- Two guides hang under an instrument's deck, left and right. Each carries a sliding drawer and, above it, a sliding heated cover. 3,000 a year.
- Datum: deck's underside, instrument's centre line, guide's mid-length; mm.
- Drawer tongue: z −48 to −45, tip at x 89.6; the drawer's side is at x 85. Greased.
- Cover plate: 147.7 wide, 6 thick, top at z −0.3; slides 100.
- Deck: 4.5 mm holes at x 84, y ±125; 3 mm pins, 6 long, at x 84, y ±110.
- Right only: damper, body 24.5, flange against x 93, axis y −81, z −66.5, M2.5 screws 16.5 either side along y; M4 stop screw at y −57, z −35.3.
- Left only: upright 8 mm sensor at x −81, y 59.
- Posts start at x 100.
- Load: 15 N down on the open drawer, 234 ahead of the guide, with 90 of tongue engaged.

**One section does both jobs.** Groove, ledge and flange run the full 270 mm, so the guide is sawn from an extrusion in 6063 and then drilled.

- **Drawer groove:** 3.3 mm high for a 3 mm tongue, between lips 2.5 mm thick. The open drawer puts 15 × (234 + 90) / 90 / 2 = 27 N on each lower lip. If only 10 mm of lip takes it at the tip, that is 27 × 4 / (10 × 2.5² / 6) = 10 MPa.
- **Cover ledge:** it leaves 6.3 mm below the deck for the 6 mm plate, and the flange's edge guides the plate sideways.
- **Thickness where threads are:** the web is 3 mm, but the top flange and a rib at the stop screw's height are 6 mm, for M4 threads.

**One part for both sides.** Damper, stop and sensor holes are repeated at both ends. Turned by 180°, the right-hand guide becomes the left-hand one, so one die and one drilling programme serve both.

CAD program (build123d, mm):

```python
"""Guide. The deck's underside is at z = 197, not 0. The solid's y = 0 is the guide's mid-length, which lies at GUIDE_Y in the constants."""

from build123d import *

def grid(xs, ys):
    return [(x, y) for x in xs for y in ys]


def pm(half, middle=0):
    return middle - half, middle + half


STROKE = 168
TRAY_X = 85
TRAY_Y = (-44, 266)
TRAY_Z = (142.8, 159)
TONGUE_Z = (149, 152)
DRAWER_SENSOR = (-81, 200)
STOP_LUG = (10, 5.5)
STOP_Z = 161.7
BUFFER = (5, 2)
MODULE, TEETH, DAMPER_Y, DAMPER_D, DAMPER_SCREWS = 0.8, 28, 60, 24.5, 16.5
RACK_Z = TRAY_Z[0] - 1.25 * MODULE
DAMPER_Z = RACK_Z - MODULE * TEETH / 2 - 0.1
GUIDE_X, GUIDE_Y, GUIDE_L, GUIDE_WEB, GUIDE_Z, GUIDE_SCREW = 90, 141, 270, 3, 114, (84, 125)
GUIDE_SEAT = 6  # thickness at the threads of the stop and guide screws
GUIDE_DOWEL = 110
STOP_Y = TRAY_Y[1] - STOP_LUG[0] - BUFFER[1] - STROKE - 2
PLATE_T = 6
DECK_Z = 197
DOWEL_HOLE = 3.1
CARRIAGE_X = 74
CARRIAGE_PLAY = 0.3
CARRIAGE_TOP = DECK_Z - CARRIAGE_PLAY
CARRIAGE_Z = CARRIAGE_TOP - PLATE_T
CUT = Mode.SUBTRACT
BOTTOM = (Align.CENTER, Align.CENTER, Align.MIN)
UP = Rot()


def rods(d, length, places, mode=Mode.ADD):
    with Locations(*places):
        Cylinder(d / 2, length, align=BOTTOM, mode=mode)


def circles(d, places, mode=CUT):
    with Locations(*places):
        Circle(d / 2, mode=mode)


def level(z, points, way=UP, y=0):
    return [Pos(p[0], p[1] + y, z) * way for p in points]


def guide_section():
    """x, z of the right-hand guide: a web with a rib for the stop screw, a flange for the deck with a ledge for the carriage, and two lips round the tray's tongue."""
    inner, outer, lip, low, high = GUIDE_X, GUIDE_X + GUIDE_WEB, TRAY_X + 1, TONGUE_Z[0] - 0.1, TONGUE_Z[1] + 0.2
    rib = [(outer, STOP_Z - 5), (inner + GUIDE_SEAT, STOP_Z - 5), (inner + GUIDE_SEAT, STOP_Z + 5), (outer, STOP_Z + 5)]
    ledge = [(CARRIAGE_X + x, CARRIAGE_Z + z) for x, z in ((0, 0), (-4, 0), (-4, -2.5), (2.5, -2.5))]
    return [(inner, GUIDE_Z), (outer, GUIDE_Z), *rib, (outer, DECK_Z), (CARRIAGE_X, DECK_Z), *ledge, (ledge[-1][0], DECK_Z - GUIDE_SEAT), (inner, DECK_Z - GUIDE_SEAT),
            (inner, high + 2.5), (lip, high + 2.5), (lip, high), (inner, high), (inner, low), (lip, low), (lip, low - 2.5), (inner, low - 2.5)]


with BuildPart() as guide:
    with BuildSketch(Plane.XZ):
        Polygon(*guide_section(), align=None)
    extrude(amount=GUIDE_L / 2, both=True)
    with BuildSketch(Plane.YZ.offset(GUIDE_X)):  # drilled alike at both ends, so that it serves either side
        for y in pm(GUIDE_Y - DAMPER_Y):
            circles(DAMPER_D + 0.5, [(y, DAMPER_Z)], Mode.ADD)
            circles(2.5, grid(pm(DAMPER_SCREWS, y), (DAMPER_Z,)), Mode.ADD)
        circles(4, grid(pm(GUIDE_Y - STOP_Y), (STOP_Z,)), Mode.ADD)
    extrude(amount=GUIDE_SEAT, mode=CUT)
    for d, x, y in ((4, *GUIDE_SCREW), (DOWEL_HOLE, GUIDE_SCREW[0], GUIDE_DOWEL), (8.4, -DRAWER_SENSOR[0], DRAWER_SENSOR[1] - GUIDE_Y)):
        rods(d, GUIDE_SEAT, level(DECK_Z - GUIDE_SEAT, grid((x,), pm(y))), CUT)

result = guide.part
```
